In a tall, upright wheel, magnets drag loose stones round a fixed ring. This part is the outer wall of their track and the wheel's backbone. Two a year, indoors.

Datum: the wheel's axis, y up, the open side at −x.
- The inner ring has a radius of 198 mm. At 120° and −120° its outline leaves the circle along tangents toward −x, at 30° to level.
- Stones measure 20 by 16 mm and must pass without jamming.
- A marble ramp continues the lower track from (−232, −124.7), rising outward at 30°.
- Two clear panes, 35 mm apart, reach to x = 232 and y = ±232. Their M5 screws lie at x = ±75 and ±225 on y = ±225, and at x = 225 on y = ±75.
- A 12 mm board below, at y = −232, has M6 screws at x = ±195.
- The wheel weighs 12 kg and may be pushed with 25 N at its top, square to the panes.

One aluminium plate, 35 mm thick, gives the track wall, the spacer between the panes and the foot at once. It is milled, since two pieces don't pay for an extrusion or a casting.

The inner wall has a radius of 224 mm, so the track is 26 mm wide, 10 mm more than a lying stone. Its tangents at 30° run parallel to the ring's and end at the open side, where the lower one meets the marble. The outside fits a 464 mm square and is level with the panes at the top, the bottom and the closed side. There the wall thins to 8 mm, and the panes stiffen it.

Ten M5 holes enter each face, threaded 13 mm deep. With the drill's point they reach 16.7 mm, less than half the thickness, so opposite holes don't meet.

Two M6 threads, 14 mm deep, take the foot screws. A push of 25 N gives at most 25 × 464 / 17.5 = 663 N, or about 330 N each, which is light for M6.

The model, in CadQuery:

```python
"""Spinner frame."""

import math
import cadquery as cq

SIDES = (-1, 1)  # left, right
PITCH = {3: 0.5, 4: 0.7, 5: 0.8, 6: 1.0}
SPINNER_SIZE = 464
SPINNER_T = 35
TRACK_R = 224
TRACK_SLOPE = 30
SCREW_PITCH = 150
SPINNER_THREAD = 13
HALF = SPINNER_SIZE / 2
SCREW_ROWS = [(k - 1.5) * SCREW_PITCH for k in range(4)]
FRAME_SCREWS = [(x, y) for x in SCREW_ROWS for y in (SCREW_ROWS[0], SCREW_ROWS[3])] + [(SCREW_ROWS[3], y) for y in SCREW_ROWS[1:3]]
FOOT_SCREW_X, FOOT_THREAD = 195, 14  # M6, up through the board below


def sin(degrees):
    return math.sin(math.radians(degrees))


def cos(degrees):
    return math.cos(math.radians(degrees))


def polar(r, degrees):
    return r * cos(degrees), r * sin(degrees)


def half_section(*points):
    """The half section of a round piece, as (radius, z)."""
    return cq.Workplane("XZ").polyline(points).close()


def drill_depth(d, thread):
    return thread + 3 * PITCH[d]


def tapped(d, thread):
    """A blind tapped hole from z = 0 down, with its tap drill and point."""
    core, deep = (d - PITCH[d]) / 2, drill_depth(d, thread)
    return half_section(
        (0, 0), (d / 2, 0), (d / 2, -thread), (core, -thread), (core, -deep), (0, -deep - core * cos(59) / sin(59))
    ).revolve(360, (0, 0, 0), (0, 1, 0))


def track_tangent(r):
    """Where the upper track leaves a circle of the ring."""
    return polar(r, 90 + TRACK_SLOPE)


def track_mouth(r):
    """Where that track's wall ends at the frame's open side."""
    return -HALF, (r - HALF * sin(TRACK_SLOPE)) / cos(TRACK_SLOPE)


def below(point):
    return point[0], -point[1]


frame = (
    cq.Workplane("XY")
    .polyline([
        track_tangent(TRACK_R),
        track_mouth(TRACK_R),
        (-HALF, HALF),
        (HALF, HALF),
        (HALF, -HALF),
        (-HALF, -HALF),
        below(track_mouth(TRACK_R)),
        below(track_tangent(TRACK_R)),
    ])
    .threePointArc((TRACK_R, 0), track_tangent(TRACK_R))
    .close()
    .extrude(SPINNER_T / 2, both=True)
)

frame_screw = tapped(5, SPINNER_THREAD)
for x, y in FRAME_SCREWS:
    hole = frame_screw.translate((x, y, SPINNER_T / 2))
    frame = frame.cut(hole).cut(hole.mirror("XY"))

foot_screw = tapped(6, FOOT_THREAD).rotate((0, 0, 0), (1, 0, 0), 90)
for side in SIDES:
    frame = frame.cut(foot_screw.translate((side * FOOT_SCREW_X, -HALF, 0)))

result = frame
```
